Design the closed end of a generator's exhaust silencer. It shuts the rear chamber and turns the gas back toward the outlet.

- The shell is a rolled steel tube, 356 mm outside with a 2 mm wall. The part's outer face lies flush with the shell's end.
- A 152 mm tube blows the exhaust toward it. That tube ends 200 mm inside the shell's end, with its axis 85 mm below the centre.
- Gauge pressure is at most 8 kPa, and the metal reaches 350 °C.
- A support bracket, 190 mm wide, is welded to the outer face from 40 to 148 mm below the centre. It carries 300 N at 35 mm from that face.
- No gas may leak out under the roof.
- 400 a year.

A flat disc is enough here. A dished end would carry pressure better, but it would have to be spun or pressed, and the support bracket would find no plane to be welded to.

The disc is 352 mm across, the shell's bore, so it sits inside the shell and is closed with one seam round its edge. It has no holes.

I make it 3 mm thick, against the shell's 2 mm, because a flat plate bends under pressure where a tube only stretches. With its edge held, 8 kPa gives 0.75 x 0.008 x 176² / 3² = 21 N/mm². At 2 mm it would be 46 N/mm², with the bracket's load still to come.

Mild steel is laser-cut to shape, welds readily to the shell, and gets heat-resistant paint afterwards.

CAD program (OpenSCAD, mm):

```openscad
// Silencer rear head.

$fn = 360;

SHEET = 2;
SILENCER_D = 356;
BAFFLE_T = 3;

// A head, with its axis along x.
module make_silencer_disc() {
    rotate([0, 90, 0])
        cylinder(d = SILENCER_D - 2 * SHEET, h = BAFFLE_T);
}

make_silencer_disc();
```
